Last gear of a toy gearmotor, carrying the road wheel. Distances run along its axis from the gearbox's outer face.

**Inside:** a 5.2 mm bearing bore through the 1.3 mm outer wall; a second bore, 3.22 mm, from 12.75 to 14.95 mm. The driving pinion has 10 teeth, module 0.5, 20°, profile shift +0.35. It lies 9.9 mm off the axis, from 2.15 to 7.65 mm. Beside it, from 7.65 to 9.65 mm, a larger gear on the same pin reaches to 2.07 mm from our axis.

**Outside:** a 3 mm plate with a 5.2 mm hole, then the bore of the wheel's hub from 4.25 to 11.35 mm. At its mouth it is 4.65 mm with flats 3.57 mm apart, and it narrows by 0.6° a side, as the shaft does. A 1.7 mm tapping screw holds it from the end and reaches 4.8 mm into the shaft.

The reduction is 3:1. The wheel runs at up to 100 rpm, is rated at 0.04 N m and stalls at 0.15 N m; the robot weighs 420 g. The gear room is greased. Quantity: 40,000 a year.

Wheel, stub and shaft are one acetal moulding, so no press fit has to carry the stall torque. Acetal also runs well in the plain bores.

Three to one gives 30 teeth, with a shift of −0.35 to match the pinion. At stall the teeth take 0.15 / 0.0075 = 20 N. At 5 mm wide they bend at 6 × 20 × 0.93 / (5 × 0.76²) = 39 MPa, which acetal stands.

The inner stub is about 3.1 mm thick because the neighbouring gear passes 2.07 mm from the axis; that leaves 0.5 mm. The outer journal is 5 mm, with a shoulder that stops 0.2 mm short of the wall.

The shaft's end is 4.6 mm with flats 3.6 mm apart where they begin, and tapers with the hub's bore. Only the flats grip the hub, by 0.03 mm, so a child can push the wheel on. A 1.35 mm hole takes the screw. It is 6 mm deep, as the screw needs only 4.8 mm. Carried on into the wheel, to core out the thick middle, it would be 17.2 mm deep, about 13 times its width, and so slender a core pin would bend under the melt. The middle therefore stays solid; a void in it would lie near the axis, where it costs little strength. A ring-shaped groove thins the wheel's body, and the gate sits in a well in the stub's end.

CAD program (build123d, mm):

```python
"""Output gear. The last wheel with its stub and its flatted shaft; z = 0 is the wheel's back.

That is 7.35 mm inside the gearbox's outer face, and z points to the road wheel.
Names in _x are distances from the robot's middle, where that face lies at 31.25.
"""

import math
from build123d import *

pitch = 12.5
lead_in = 0.3
draft_angle = 0.6
small_pilot_d = 1.35
small_pilot_depth = 6  # the screw reaches in 4.8; a much longer core pin would bend
hub_face_x = 48.5
hub_boss_length = 13
journal_d, shaft_d, shaft_flats = 5, 4.6, 3.6
hub_screw_seat, hub_web = 4.7, 1.2  # a screw deep in the hub holds it on its shaft
shaft_end_x = hub_face_x - hub_screw_seat - hub_web
side_x = 2.5 * pitch  # the gearbox's outer face, which lies against the plate
module, backlash = 0.5, 0.06  # backlash comes off each tooth
wheel_teeth = 30
shift = 0.35
root_radius = 0.2
gear_face = 2
output_face = 5
gear_collar = 0.3
gate_well_d = 2
gate_well_depth = 0.4
shell_wall = 1.3
shell_step_x = 18.5
second_x = shell_step_x + 0.2  # back of the second gear
third_x = second_x + gear_face + 2 * gear_collar
output_x = third_x + gear_face + 2 * gear_collar
stub_d = 3
stub_x = 16.4


def drafted(outline, z0, z1, taper=draft_angle, mode=Mode.ADD, blend=0):
    """Extrudes an outline from z0 to z1, up or down; its sides lean in by the draft on the way. blend rounds the narrow end's rim."""
    bodies = [Solid.extrude(face.moved(Location((0, 0, z0))), (0, 0, z1 - z0)) for face in outline.faces()]
    if taper:
        foot = Plane((0, 0, z0), z_dir=(0, 0, z1 - z0))
        bodies = [body.draft([f for f in body.faces() if abs(f.normal_at().Z) < 0.5], foot, taper) for body in bodies]
    if blend:
        bodies = [body.fillet(blend, body.edges().group_by(Axis.Z)[-((z1 - z0) * taper > 0)]) for body in bodies]
    add(bodies, mode=mode)


def boss(places, d, z0, z1, taper=draft_angle, mode=Mode.ADD):
    """Drafted round bosses, or cored holes, of diameter d at z0."""
    with BuildSketch() as outline:
        with Locations(*places):
            Circle(d / 2)
    drafted(outline.sketch, z0, z1, taper, mode)


def bore(places, d, z0, z1):
    boss(places, d, z0, z1, 0, Mode.SUBTRACT)


def turned(profile, mode=Mode.ADD):
    """Revolves a profile of (radius, z) about z."""
    with BuildSketch(Plane.XZ) as section:
        with BuildLine():
            Polyline(*profile, close=True)
        make_face()
    revolve(section.sketch, Axis.Z, mode=mode)


def polar(r, degrees):
    return r * math.cos(math.radians(degrees)), r * math.sin(math.radians(degrees))


def flatted(d, flats):
    with BuildSketch() as outline:
        Circle(d / 2)
        Rectangle(d + 1, flats, mode=Mode.INTERSECT)
    return outline.sketch


def half_tooth(teeth, moved, r):
    """Half the angle, in degrees, that a 20 degree involute tooth fills at radius r."""
    involute, alpha = lambda a: math.tan(a) - a, math.radians(20)
    pitch_r = module * teeth / 2
    tooth = module * (math.pi / 2 + 2 * moved * math.tan(alpha)) - backlash
    return math.degrees(tooth / (2 * pitch_r) + involute(alpha) - involute(math.acos(min(pitch_r * math.cos(alpha) / r, 1))))


def toothed(teeth, moved, tip_d=0, gap_on_x=False, blend=root_radius):
    pitch_r, step = module * teeth / 2, 360 / teeth
    root, tip = pitch_r + module * (moved - 1.25), tip_d / 2 or pitch_r + module * (moved + 1)
    foot = max(root + 0.05, pitch_r * math.cos(math.radians(20)))
    radii, edges = (foot, (foot + tip) / 2, tip), []
    for k in range(teeth):
        a = (k + gap_on_x / 2) * step
        up, down = ([polar(r, a + s * half_tooth(teeth, moved, r)) for r in radii] for s in (-1, 1))
        spread = half_tooth(teeth, moved, foot)
        before, after, onward = (polar(root, b) for b in (a - spread, a + spread, a + step - spread))
        edges += [Edge.make_line(before, up[0]), Edge.make_three_point_arc(*up), Edge.make_line(up[2], down[2]),
                  Edge.make_three_point_arc(*down[::-1]), Edge.make_line(down[0], after), Edge.make_line(after, onward)]
    face = Face(Wire(edges))
    return face.fillet_2d(blend, [v for v in face.vertices() if math.hypot(v.X, v.Y) < root + 0.01]) if blend else face


thrust, neck, seat, end = (x - output_x for x in (side_x - shell_wall - 0.2, side_x - 0.25, hub_face_x - hub_boss_length, shaft_end_x))
with BuildPart() as part:
    drafted(toothed(wheel_teeth, -shift), 0, output_face, taper=0)
    turned([(3.2, output_face), (3.3, 1.8), (5.1, 1.8), (5.2, output_face)], Mode.SUBTRACT)
    boss([(0, 0)], stub_d + 0.15, 0, stub_x - output_x)
    bore([(0, 0)], gate_well_d, stub_x - output_x, stub_x - output_x + gate_well_depth)
    boss([(0, 0)], journal_d + 1.2, output_face, thrust, 2)
    boss([(0, 0)], journal_d, thrust, neck)
    boss([(0, 0)], shaft_d + 0.14, neck, seat)
    drafted(flatted(shaft_d, shaft_flats), seat, end)
    chamfer(part.edges().group_by(Axis.Z)[-1], lead_in)
    boss([(0, 0)], small_pilot_d, end, end - small_pilot_depth, 0.5, mode=Mode.SUBTRACT)

result = part.part
```
